If a wafer pod tips forward on a robot's hand, its plastic door frame rises against a hood of 3 mm sheet. A catch under the hood must then stand in front of the frame and keep the pod from sliding off, against up to 88 N sideways. In normal use the hood's underside passes 9 mm above the frame, and at least 2 mm must remain free under the catch. One countersunk M3 x 8 screw from above holds it. It must not scratch the pod or shed particles in a cleanroom. The yearly need is 120.

The catch is a small round stud, turned from C360 brass, which cuts cleanly and takes a good M3 thread. It is 6 mm long, so 3 mm stay free above the passing frame, and it still overlaps the frame by 6 mm once that lies against the hood.

The diameter is 8 mm. A push of 88 N at the tip pries the stud about its rim, 4 mm from the screw: 88 x 6 / 4 = 132 N, little for an M3 screw. The thread goes right through, and the screw ends 1 mm inside the tip, where it can't touch the pod. The lower edge is rounded to 2 mm, so that the frame slides on a smooth curve.

The part in CadQuery (millimetres):

```python
"""Hood pin."""

import cadquery as cq

HOOD_PIN = (8, 6)

diameter, length = HOOD_PIN
radius = 2

pin = (
    cq.Workplane("XZ")
    .moveTo(0, 0)
    .lineTo(0, -length)
    .lineTo(diameter / 2 - radius, -length)
    .tangentArcPoint((diameter / 2, -length + radius), relative=False)
    .lineTo(diameter / 2, 0)
    .close()
    .revolve(360, (0, 0, 0), (0, 1, 0))
    .faces(">Z")
    .workplane(origin=(0, 0, 0))
    .hole(3)
)

result = pin
```
